- Product: an oval sheet-metal plinth, in two halves, that covers a hole in a bar counter round a robot arm.
- Job: a solid edge along the foot of each half, where glasses and cloths knock against it and spills collect.
- Wall of one half: aluminium sheet, 2 mm thick and 95 mm high. Its outside runs straight for 184 mm and then turns a quarter circle of 178 mm radius at each end.
- Counter top: flat, level with the wall's lower edge, which is the datum.
- Seams: at each end a catch, 42 mm wide, is centred on the joint between the halves and must sit flat on the wall.
- Free space outwards: 40 mm.
- Painted together with the wall.
- 2,000 a year, two for each plinth.

Thin sheet standing on a counter dents at its edge, so I back it with a solid strip of 6063, welded to the wall's foot and painted with it.

The section is 12 mm wide and 14 mm high. From a 2 mm flat at the top, a bevel falls to a 2 mm edge at the counter, so liquid runs off outwards and a cloth passes over without catching.

The strip is rolled to the wall's quarter circles. At a 178 mm radius its outer edge stretches by about 7.5 / 182.5, or 4%. Each curve stops at 83° instead of 90°. The missing 7° leaves 21.7 mm beside the seam, and the catch needs 21.

The part in CadQuery (millimetres):

```python
"""Plinth lip."""

import cadquery as cq

PLINTH_LONG = 540
PLINTH_WIDE = 356
PLINTH_STRAIGHT = PLINTH_LONG - PLINTH_WIDE
LIP_SECTION, LIP_ANGLE = ((0, 0), (12, 0), (12, 2), (2, 14), (0, 14)), 83


def make_plinth_lip():
    section = [(-PLINTH_WIDE / 2 - u, z) for u, z in LIP_SECTION]
    lip = (
        cq.Workplane("YZ", origin=(-PLINTH_STRAIGHT / 2, 0, 0))
        .polyline(section)
        .close()
        .extrude(PLINTH_STRAIGHT)
    )
    for s in (-1, 1):
        end = (
            cq.Workplane("YZ", origin=(s * PLINTH_STRAIGHT / 2, 0, 0))
            .polyline(section)
            .close()
            .revolve(LIP_ANGLE, (0, 0), (0, s))
        )
        lip = lip.union(end)
    return lip


result = make_plinth_lip()
```
